Each side of a small crawler has a 60 mm square steel tube that guides the front wheel's tensioner. Two cross-pieces hold each tube between the hull and an outer side plate. Design that cross-piece.

- Datum: the wheel's axis height and the track's centre plane.
- Hull face 102 mm inward, side plate 70 mm outward, closing plate 88 mm above.
- The tube's centre lies 1 mm outward of the track's centre plane, at axis height. Its corners have an 8 mm radius. It is pushed in lengthwise after the cross-pieces stand.
- Rollers turn below and reach up to 85 mm under the axis.
- Worst load: 64 kN vertically from the tube, when the laden machine lands with its whole weight on one front wheel.
- Mud and water.
- Quantity: 600 a year.

The plate has to carry 64 kN from the tube to two walls 172 mm apart, so it fills the whole width and is welded to both. It is laser-cut from 6 mm S355, 163 mm high. Its lower edge lies 75 mm under the axis, 10 mm clear of the rollers.

The opening is 62 mm square with 6 mm corners, which leaves a tube of exactly 60 mm 1 mm on each side and 2 mm above. Its floor lies exactly 30 mm under the axis. The tube rests there and needs no gauge for height.

A closer opening won't take every tube. Cold-formed 60 × 60 × 4 tube may measure 60.6 mm, bulge by 0.5 mm on each face and have corners of only 6.4 mm. That makes 61.6 mm across, 1.2 mm too much for an opening of 60.4 mm with 8 mm corners; this one has 0.4 mm to spare. The welding jig holds the tube sideways, and the fillet welds are made larger by the gap.

Beside the tube's centre, 45 mm of plate remains below the opening and 56 mm above. The tube is nearer the side plate, so 60 % of the load passes to that side: 38,400 / (101 × 6) = 63 MPa of shear. Bending weighs more. The plate as a whole bends with 64,000 × 103 × 69 / 172 = 2.64 million N mm, which puts 102 MPa in its top edge. If the tube doesn't help, the strip above the opening also carries 25,300 N of the shear past it, and its own bending adds 125 MPa. Together that is about 227 MPa; S355 yields at 355, so the plate holds by a factor of 1.6.

CAD program (CadQuery, mm):

```python
"""Frame web."""

import cadquery as cq

TRACK_X = 300
WHEEL_R = 205
CARCASS = 22
LUG_H = 18
AXLE_Z = WHEEL_R + CARCASS + LUG_H
WALL_X = 193
WALL_T = 5
WALL_OUT = WALL_X + WALL_T
PLATE_X = 370
FRAME_TOP_Z = 333
WEB_BOTTOM = 170
WEB_T = 6
SOCKET = 60
OPENING, OPENING_R = 62, 6  # passes the largest 60 x 60 x 4 tube, with its bulge and its sharpest corners
TUBE_WALL = 4
SLIDER = 50
SOCKET_SHIFT = (SOCKET - SLIDER) / 2 - TUBE_WALL  # outward, so that the tensioner's 50 mm bar, clamped against the tube's wall on the hull side, lies in line with the track


def web_outline(bottom):
    """Between hull and side plate, about the idler's axis."""
    inner, outer, top = WALL_OUT - TRACK_X, PLATE_X - TRACK_X, FRAME_TOP_Z - AXLE_Z
    return cq.Workplane("XY").polyline([(inner, bottom), (outer, bottom), (outer, top), (inner, top)]).close()


opening = (
    cq.Workplane("XY")
    .center(SOCKET_SHIFT, (OPENING - SOCKET) / 2)  # the socket lies on the opening's floor
    .rect(OPENING, OPENING)
    .extrude(WEB_T)
    .edges("|Z")
    .fillet(OPENING_R)
)

web = web_outline(WEB_BOTTOM - AXLE_Z).extrude(WEB_T).cut(opening)

result = web
```
